Turning a knob on top of a heat press raises or lowers its whole head. Design the spindle that does it. It travels with the head; heights are above the bench at the middle setting.

1. A fixed nut, threaded M12, spans 302 to 326 mm. The head moves 27 mm down and 28 mm up.
2. The head hangs on a disc from 370 to 382 mm with a 16 mm hole. A thrust bearing, 15 x 28 x 9 mm, goes under it for the head's weight.
3. Pressing pulls the disc upward with up to 8 kN. A 2.5 mm washer and an M12 nut above the disc pass this to the spindle.
4. The knob stands at 411 mm, on a thin M12 seat nut, 6 mm high, on the spindle. It has a 12.2 mm bore with flats 10.2 mm apart, and an M10 nut clamps it at 435 mm.
5. The setting must not creep under load.
6. 2,000 a year.

Pressing load runs from the upper M12 thread down to the fixed nut, so the thinnest section between them counts. That is the 9.6 mm thread relief: 8,000 / 72.4 = 110 MPa. I choose 42CrMo4, which also suits a thread turned often under load, and zinc plate it.

The spindle is turned from both ends. A 28 x 6 mm collar carries the bearing, with a 14.98 mm journal above it through bearing and disc. The journal ends 0.2 mm above the disc, so the retaining nut cannot clamp the head solid.

The lead thread starts at 273 mm and runs to 351 mm, which keeps at least 22 mm in the nut at both ends of travel. M12 has a lead angle of about 3 degrees, so friction holds the setting.

From 410 mm up, two milled flats 10 mm apart drive the knob. The end steps down to M10 for its nut.

The part in FreeCAD (millimetres):

```python
"""Pressure screw. Its origin lies on the bench, with the head at its middle setting."""

import FreeCAD as App
import Part
from FreeCAD import Vector

SLEEVE_TOP = 382
CAP_T = 12
SCREW_M, SCREW_TIP, SCREW_COLLAR, SCREW_JOURNAL, SCREW_FLATS, SCREW_END = 12, 273, (28, 6), 15, 10, 13.5
THRUST = (15, 28, 9)  # bearing 51102
KNOB_Z = 411
KNOB_SEAT = 24
FLATS_Z = KNOB_Z - 1
CAP_Z = SLEEVE_TOP - CAP_T
COLLAR_TOP = CAP_Z - THRUST[2]
JOURNAL_TOP = SLEEVE_TOP + 0.2


def turned(outline):
    """The solid of revolution of an outline of (diameter, z)."""
    points = [Vector(0, d / 2, z) for d, z in outline]
    profile = Part.Face(Part.makePolygon(points + points[:1]))
    return profile.revolve(Vector(0, 0, 0), Vector(0, 0, 1), 360)


def pressure_screw_outline():
    """From the top down: M10 for the cap nut, M12 for the knob's seat nut and the retaining nut, journal, collar, lead screw."""
    seat, under = KNOB_Z + KNOB_SEAT - 3, COLLAR_TOP - SCREW_COLLAR[1]
    top, journal = seat + SCREW_END, SCREW_JOURNAL - 0.02
    return [
        (8, top), (10, top - 1), (10, seat + 3), (7.8, seat + 3), (7.8, seat),
        (10, seat), (12, seat - 1), (12, JOURNAL_TOP + 3), (9.6, JOURNAL_TOP + 3), (9.6, JOURNAL_TOP),
        (journal, JOURNAL_TOP), (journal, COLLAR_TOP), (SCREW_COLLAR[0], COLLAR_TOP), (SCREW_COLLAR[0], under),
        (9.6, under), (9.6, under - 4), (SCREW_M, under - 4), (SCREW_M, SCREW_TIP + 1.5), (SCREW_M - 3, SCREW_TIP),
    ]


outline = pressure_screw_outline()
screw = turned([(0, outline[0][1]), *outline, (0, SCREW_TIP)])
# The flats run out in the undercut below the M10 thread
flats = [
    Part.makeBox(12, 4, KNOB_SEAT, Vector(-6, side * (SCREW_FLATS / 2 + 2) - 2, FLATS_Z))
    for side in (-1, 1)
]

result = screw.cut(flats).removeSplitter()
Part.show(result)
```
